The dirty-water tank of a scrubbing robot stands on a shelf, with the suction fan hung beneath. Datum: the tank's centre in plan; x to the left, y to the rear, in mm.

- Tank: 348 wide (x), 386 long (y), 300 N when full. It must not slide when the robot brakes.
- Two steel rails carry the shelf, with inner faces at x = ±195, 20 wide. M5 threads at x = ±205, y = −158 and 122.
- Hold-down rods, M6: x = ±181, y = −108.
- Pipes passing down: 38 mm at (45, 80) and 32 mm at (135, 37).
- Fan, 19 N: inlet at (−55, 80), with a foam ring 80 mm across that rises to the tank. Three M5 fixings on a 172 mm circle, one of them straight to the rear.
- Rear panel at y = 212.
- Wet. 20 a year.

Because the load rests between two rails, the shelf is a 2 mm steel tray, 430 mm wide, with its front and rear edges folded up. The lips stand 390 mm apart inside, which leaves the tank 2 mm at each end, and they rise 28 mm above the floor of the tray.

The lips also stiffen it. Tank and fan weigh 319 N; spread over the 390 mm span, they give 15.6 N m. Two lips of 30 × 2 mm have 600 mm³ and would carry this bending at 26 MPa without the floor's help. But the floor must bring the load to them, over the same 390 mm. Between the rails, the fan's and the larger pipe's openings leave 248 mm of its width, or 165 mm³ at 2 mm thick. Even the full 15.6 N m would give 94 MPa there, and mild steel yields at 235.

The openings are 56 and 46 mm for the pipes and 86 mm for the fan's foam ring. Three 5 mm holes take pressed-in studs for the fan. The rail screws have 6 mm holes.

Laser cutting and two bends suit 20 a year. The steel is powder coated against the wet, with the stud holes masked.

CAD program (CadQuery, mm):

```python
"""Tank shelf. Its lips stand up and keep the tank from sliding.

The tank's centre lies at x = 0, y = 178 here, so each y is 178 more than in the brief; z = 0 is the shelf's underside.
"""

import math
import cadquery as cq

SIDES = (-1, 1)
CLEAR = {3: 3.4, 4: 4.5, 5: 5.5, 6: 6.6, 8: 9}  # clearance holes by thread
SHEET = 2  # sheet thickness
TUBE = 25
SMALL_TUBE = 20
RAIL_X = 205
FRONT_BEAM_Y = -325
DECK_X = 193
SHELF_X, SHELF_LIP = RAIL_X + SMALL_TUBE / 2, 30
SHELF_SCREWS = [(s * RAIL_X, y) for s in SIDES for y in (20, 300)]
TANK_PLAY = 2
DIRTY_L = 386
DIRTY_Y = 178
SUCTION_AT = (45, 258)
FAN_AT = (-55, 258)
DRAIN_AT = (135, 215)
AIR_PIPE = (50, 3, 260)
BATTERY_Y = FRONT_BEAM_Y
TIE_X = 181
TIE_Y = (BATTERY_Y + TUBE, 85, 70)
FAN_STUDS = 172

FAN_HOLES = [(FAN_STUDS / 2 * math.cos(math.radians(a)), FAN_STUDS / 2 * math.sin(math.radians(a))) for a in (90, 210, 330)]
FAN_SEAL = (80, AIR_PIPE[0] - 2)

y0, y1 = (DIRTY_Y + s * (DIRTY_L / 2 + TANK_PLAY) for s in SIDES)

# the lips and the deck between them, with bends of inner radius SHEET
inside = (
    cq.Workplane("XY")
    .box(2 * DECK_X, y1 - y0, SHELF_LIP - SHEET, centered=(True, True, False))
    .edges("|X and <Z")
    .fillet(SHEET)
    .translate((0, DIRTY_Y, SHEET))
)
channel = (
    cq.Workplane("XY")
    .box(2 * DECK_X, y1 - y0 + 2 * SHEET, SHELF_LIP, centered=(True, True, False))
    .edges("|X and <Z")
    .fillet(2 * SHEET)
    .translate((0, DIRTY_Y, 0))
    .cut(inside)
)

# the flat top ends where the bends begin
shelf = (
    cq.Workplane("XY")
    .box(2 * SHELF_X, y1 - y0 - 2 * SHEET, SHEET, centered=(True, True, False))
    .translate((0, DIRTY_Y, 0))
    .union(channel)
)

for places, d in (
    (SHELF_SCREWS, 6),
    ([(s * TIE_X, TIE_Y[2]) for s in SIDES], CLEAR[6]),
    ([FAN_AT], FAN_SEAL[0] + 6),
    ([SUCTION_AT], 56),
    ([DRAIN_AT], 46),
    ([(FAN_AT[0] + x, FAN_AT[1] + y) for x, y in FAN_HOLES], 5),
):
    shelf = shelf.pushPoints(places).circle(d / 2).cutBlind(SHEET)

result = shelf
```
